- Closes the top of a robot carrier round its lifting deck, and keeps spilt disinfectant out of the works below.
- Datum: centre of the steel top plate's upper face; x right, y rearward. The plate is 450 × 542 mm, corner radius 91.
- Deck: 376 × 350 mm, centred at y=25. Its top moves between 21 and 75 mm above the datum. A bellows, 372 × 346 mm at its foot, hangs from it and needs a flat ring to stand on.
- Three lift columns, 46 mm across, rise 12 mm above the datum at (±100,-30) and (0,150).
- Neck shell: 124 mm wide, from y=-266 to -220, starts 89 mm up. Its steel spine and cables rise inside.
- M4 threads at (±166,±70); 8 mm drain holes at (±80,198.5); a 14 mm blanking plug near (140,-222).
- Loads: hands and wiping.
- 200 a year.

A doubly curved skin half a metre long, at 200 a year, suits vacuum forming: one tool and painted ABS sheet, with a wall of about 2.5 mm. The shape must then leave the tool in one direction, so the upstand leans by 3 degrees and the well's wall opens upward.

A rounded rim, 31 mm high, runs round the deck. At the front it swells to 65 mm and flows into the foot of the neck. The well's wall stands 3 mm off the deck's outline at its foot and 4.6 mm at its top, so the deck can sink without rubbing.

Liquid that gets past the deck lands on the well's flat floor. A 7 mm upstand round the central window holds it back, and the two drain holes at the rear let it out. The window is 303 × 300 mm, which clears the rear column by 2 mm and the other two by more. Four 4.5 mm holes take the fixing screws.

The model, in CadQuery:

```python
"""Top cover. z is measured from the floor: the brief's datum, the upper face of the steel top plate, lies at z=275 (TOP_Z)."""

import math
import cadquery as cq

BOTH = (1, -1)
CLEAR = {3: 3.4, 4: 4.5, 5: 5.5, 6: 6.6, 8: 9}  # ISO 273 clearance holes
DRAFT = 3


def sin(angle):
    return math.sin(math.radians(angle))


def cos(angle):
    return math.cos(math.radians(angle))


def polar(radius, angle, about=(0, 0)):
    return about[0] + radius * cos(angle), about[1] + radius * sin(angle)


BODY_W = 448
BODY_L = 540
BODY_R = 90
CORNER_X, CORNER_Y = BODY_W / 2 - BODY_R, BODY_L / 2 - BODY_R
BAND_T = 1.5
FORMED_T = 2.5
CROWN_Z, CROWN_T = 271, 4
TOP_Z, RIM_Z, HUMP_Z = CROWN_Z + CROWN_T, 306, 340
HUMP_FROM_Y, HUMP_TO_Y, HUMP_BOW, HUMP_ARCH_R, CREST = -155, -15, 420, 1600, 0.65
TOP_SCREWS = [(sx * 166, y) for sx in BOTH for y in (-70, 70)]
PLUG_AT, PLUG_D = (140, -222), 14
NECK_W = 124
NECK_FRONT = -266
NECK_BACK = -220
NECK_R = 16
NECK_Z = 364
NECK_FOOT = [(285, 196, -268.5, -196, 30), (322, 176, -268, -204, 27), (340, 150, -267.2, -213, 21), (352, 131, -266.6, -218, 17), (NECK_Z, NECK_W, NECK_FRONT, NECK_BACK, NECK_R)]  # level, width, front, back, radius
DECK_W = 376
DECK_L = 350
DECK_Y = 25
WELL_GAP = 3
WELL_R = 10
WELL_FLARE = 1.6
UPSTAND, UPSTAND_R, UPSTAND_LAND = (317, 314, 7), 20, 7  # round the well's window
DRAIN_D, DRAINS = 8, [(side * 80, DECK_Y + DECK_L / 2 - 1.5) for side in BOTH]  # they empty the well close to its rear wall


def oblong(z, width, height, radius, middle=(0, 0)):
    sketch = cq.Sketch().rect(width, height).vertices().fillet(radius).reset()
    return sketch.moved(cq.Location(cq.Vector(*middle, z)))


def roll_point(k, straight, along, turn):
    """A point of the roll round the deck's well, at corner k or on the side after it: turn 0 is the outer rim, 90 the crest, 180 the top of the well's wall."""
    ends = [(1, -1), (1, 1), (-1, 1), (-1, -1), (1, -1)][k : k + 2]
    sx, sy = (a + (b - a) * along * straight for a, b in zip(*ends))
    heading = 90 * (k if straight else k - 1 + along)
    rim = cq.Vector(polar(BODY_R + BAND_T, heading, (sx * CORNER_X, sy * CORNER_Y)))
    well = cq.Vector(polar(WELL_R + WELL_GAP + WELL_FLARE, heading, (sx * (DECK_W / 2 - WELL_R), DECK_Y + sy * (DECK_L / 2 - WELL_R))))
    share = CREST * (0.9 * (1 - cos(turn)) + 0.1 * sin(turn)) if turn <= 90 else CREST - (1 - CREST) * cos(turn)
    x, y, _ = (rim + (well - rim) * share).toTuple()
    t = min(max((y + x * x / HUMP_BOW - HUMP_TO_Y) / (HUMP_FROM_Y - HUMP_TO_Y), 0), 1)
    rise = RIM_Z - TOP_Z + (HUMP_Z - RIM_Z - x * x / (2 * HUMP_ARCH_R)) * t * t * (3 - 2 * t)
    return cq.Vector(x, y, TOP_Z + rise * (sin(turn) if turn <= 90 else 0.7 + 0.3 * sin(turn)))


def roll_ring(turn, wall, flat=False):
    """A ring of that roll, a wall's thickness under its surface; flat: dropped onto the steel top plate."""

    def point(k, straight, along):
        lengthwise = roll_point(k, straight, along + 1e-4, turn) - roll_point(k, straight, along - 1e-4, turn)
        crosswise = roll_point(k, straight, along, turn + 0.01) - roll_point(k, straight, along, turn - 0.01)
        normal = lengthwise.normalized().cross(crosswise.normalized()).normalized()
        x, y, z = (roll_point(k, straight, along, turn) - normal * wall).toTuple()
        return cq.Vector(x, y, TOP_Z if flat else z)

    runs = [[point(k, straight, i / steps) for i in range(steps)] for k in range(4) for straight, steps in ((False, 12), (True, 20))]
    return cq.Wire.assembleEdges(
        [cq.Edge.makeSpline(run + onward[:1], parameters=list(range(len(run) + 1))) for run, onward in zip(runs, runs[1:] + runs[:1])]
    )


def skin(rings, ruled=False):
    """The faces through some rings, without flat ends."""
    return [face for face in cq.Solid.makeLoft(rings, ruled).Faces() if face.geomType() != "PLANE"]


def top_body(wall):
    """The top cover's roll as a solid, swelling into a hump and the neck's foot at the front; with a wall, the room under it."""
    rings = [roll_ring(turn, wall, turn == 0) for turn in range(0, 181, 15)]
    foot = roll_ring(180, wall - WELL_FLARE, True)
    faces = skin(rings[:7]) + skin(rings[6:]) + skin([rings[-1], foot], ruled=True)
    faces.append(cq.Face.makeFromWires(rings[0], [foot]))
    roll = cq.Solid.makeSolid(cq.Shell.makeShell(faces)).fix()
    sections = [
        oblong(z, width - wall * (2 if z == NECK_Z else 2.4), back - front - 2 * wall, radius - wall, (0, (front + back) / 2))
        for z, width, front, back, radius in NECK_FOOT
    ]
    neck = cq.Solid.makeLoft([face.outerWire() for section in sections for face in section])
    body = cq.Workplane(obj=roll).union(cq.Workplane(obj=neck))
    if wall:
        body = body.union(cq.Workplane().placeSketch(sections[-1]).extrude(8, taper=DRAFT))
    return body


def plug_seat(body):
    """The plane that touches the body where the plug sits."""
    line = cq.Edge.makeLine(cq.Vector(*PLUG_AT, TOP_Z + 1), cq.Vector(*PLUG_AT, NECK_Z))
    point = max((v.Center() for v in line.intersect(body.val()).Vertices()), key=lambda p: p.z)
    face = body.val().facesIntersectedByLine((*PLUG_AT, NECK_Z), (0, 0, -1))[0]
    return cq.Plane(origin=point, normal=face.normalAt(point))


def upstand_body(wall):
    width, length, height = UPSTAND
    return (
        cq.Workplane()
        .placeSketch(oblong(TOP_Z, width - 2 * wall, length - 2 * wall, UPSTAND_R - wall, (0, DECK_Y)))
        .extrude(FORMED_T + height - wall, taper=DRAFT)
        .faces(">Z")
        .edges()
        .fillet(6 - wall)
    )


def well_window(z):
    return oblong(z, UPSTAND[0] - 2 * UPSTAND_LAND, UPSTAND[1] - 2 * UPSTAND_LAND, UPSTAND_R - UPSTAND_LAND, (0, DECK_Y))


def holes(d, spots):
    return cq.Workplane("XY", origin=(0, 0, TOP_Z)).pushPoints(spots).circle(d / 2).extrude(FORMED_T)


outside = top_body(0)
lap = WELL_GAP + FORMED_T / 2
floor = cq.Workplane().placeSketch(oblong(TOP_Z, DECK_W + 2 * lap, DECK_L + 2 * lap, WELL_R + lap, (0, DECK_Y))).extrude(FORMED_T)
plug_hole = cq.Workplane(plug_seat(outside)).workplane(offset=1).circle(PLUG_D / 2).extrude(-6)

cover = (
    outside.cut(top_body(FORMED_T))
    .union(floor)
    .union(upstand_body(0))
    .cut(upstand_body(FORMED_T))
    .cut(cq.Workplane().placeSketch(well_window(TOP_Z)).extrude(RIM_Z - TOP_Z))
    .cut(holes(CLEAR[4], TOP_SCREWS))
    .cut(holes(DRAIN_D, DRAINS))
    .cut(plug_hole)
)

result = cover
```
